Between a lead screw and a floating ceramic piston sits this coupling. It slides without turning inside a pump housing. Depths are from its face toward the motor.

- Lead screw: 6.35 mm shoulder on the face, M4 shank to 7.4 mm, threaded from 1.2 mm. It must be locked.
- Piston end: 13.0 mm across and 4.2 mm high, crowned against the shank's end, floating 0.3 mm each way. Below it an O-ring, 10 × 1.5 mm, is squeezed to 1.2 mm by a screwed cap with an M16 × 0.5 inside thread.
- Two guide pins with M3 × 3 mm threads, on opposite sides at 3.3 mm depth, seat 8 mm from the axis.
- A sensor flag seats 8 mm from the axis, a quarter turn from the pins, with an M2 screw at 3.3 mm.
- Room: 19.5 mm bore; 13.6 mm long.
- Torque 101 N mm, thrust 190 N.
- 2,400 a year, in damp air.

The lengths add up from the piston: 7.4 mm to its crown, 4.2 mm for its end and 1.2 mm for the squeezed ring make 12.8 mm. The cap then tightens against the rim, and the ring's squeeze needs no setting.

The body is 18 mm across, to clear the 19.5 mm bore. Its top 6.5 mm is milled to a 16 mm square, which gives the pins and the flag flat seats 8 mm from the axis. The fourth flat has an M2 hole through to the shank for a set screw that locks it.

The M4 thread starts 2.2 mm down, below a 4.5 mm relief, so the shank's run-out doesn't stop the screw's shoulder from seating. A 13.6 mm socket gives the piston its float. Outside it, a plain pilot leads the cap on to the fine thread and centres it.

Stainless 303 resists the damp and turns well. Seat and thread for the screw are cut in one holding, so they are square to each other.

The part in FreeCAD (millimetres):

```python
"""Coupling."""

import math
import FreeCAD as App
import Part
from FreeCAD import Vector

M2, M3, M4 = 2, 3, 4
CLEAR = {M2: 2.4, M3: 3.4, M4: 4.5}
TAP_DRILL = {M2: 1.6, M3: 2.5, M4: 3.3}
DRILL_POINT = 140
LEAD_IN, SLIP = 0.3, 0.04
SHANK_L = 7.4
RELIEF_H = 2.2
COUPLING_D = 18
COUPLING_SQUARE = 16
SQUARE_H = 6.5
SOCKET_DROP = 7.2
SOCKET_D = 13.6
CAP_THREAD = 16
CAP_PITCH = 0.5
CAP_PILOT = 1.5
FERRULE_H = 4.2
RING_GAP = 1.2
PIN_DROP = 3.3
CROSS_THREAD, CROSS_DRILL = 3.8, 4.6
FLAG_SEAT = COUPLING_SQUARE / 2
COUPLING_H = SHANK_L + FERRULE_H + RING_GAP


def slope(degrees):
    return math.tan(math.radians(degrees))


def point_depth(d):
    return d / 2 / slope(DRILL_POINT / 2)


def half_section(*points):
    """A section in (radius, z), to be revolved about Z."""
    corners = [Vector(x, 0, z) for x, z in points]
    return Part.Face(Part.makePolygon(corners + corners[:1]))


def tapped_hole(d, thread, drill_d, depth):
    """A blind tapped hole that runs down from z = 0."""
    section = half_section((0, 0), (d / 2, 0), (d / 2, -thread), (drill_d / 2, -thread), (drill_d / 2, -depth), (0, -depth - point_depth(drill_d)))
    return section.revolve(Vector(0, 0, 0), Vector(0, 0, 1), 360)


def facing(at, way):
    return App.Placement(at, App.Rotation(Vector(0, 0, 1), way))


def skirt_profile():
    """The coupling's pilot and thread for the piston cap, from its rim up."""
    r, pilot = CAP_THREAD / 2, (CAP_THREAD - CAP_PITCH - SLIP) / 2
    return [(pilot - LEAD_IN, -COUPLING_H), (pilot, LEAD_IN - COUPLING_H), (pilot, CAP_PILOT - COUPLING_H), (r, CAP_PILOT + LEAD_IN - COUPLING_H), (r, -SOCKET_DROP), (COUPLING_D / 2, -SOCKET_DROP)]


def on_flat(x, y):
    """The middle of the coupling's flat that looks toward (x, y)."""
    return facing(Vector(x * FLAG_SEAT, y * FLAG_SEAT, -PIN_DROP), Vector(x, y, 0))


r, relief, socket = COUPLING_D / 2, CLEAR[M4] / 2, SOCKET_D / 2
section = half_section((relief, 0), (relief, -RELIEF_H), (M4 / 2, -RELIEF_H), (M4 / 2, -SOCKET_DROP), (socket, -SOCKET_DROP), (socket, -COUPLING_H),
                       *skirt_profile(), (r, 0))
coupling = section.revolve(Vector(0, 0, 0), Vector(0, 0, 1), 360)

around = Part.makeCylinder(r + 1, SQUARE_H, Vector(0, 0, -SQUARE_H))
square = Part.makeBox(COUPLING_SQUARE, COUPLING_SQUARE, SQUARE_H,
                      Vector(-COUPLING_SQUARE / 2, -COUPLING_SQUARE / 2, -SQUARE_H))
coupling = coupling.cut(around.cut(square))

# two guide pins, the flag's screw and the set screw that locks the lead screw
for place, d in ((on_flat(-1, 0), M3), (on_flat(1, 0), M3), (on_flat(0, 1), M2)):
    hole = tapped_hole(d, CROSS_THREAD, TAP_DRILL[d], CROSS_DRILL)
    coupling = coupling.cut(hole.transformed(place.toMatrix()))
hole = Part.makeCylinder(M2 / 2, FLAG_SEAT, Vector(0, 0, -FLAG_SEAT))
coupling = coupling.cut(hole.transformed(on_flat(0, -1).toMatrix()))

result = coupling
Part.show(result)
```
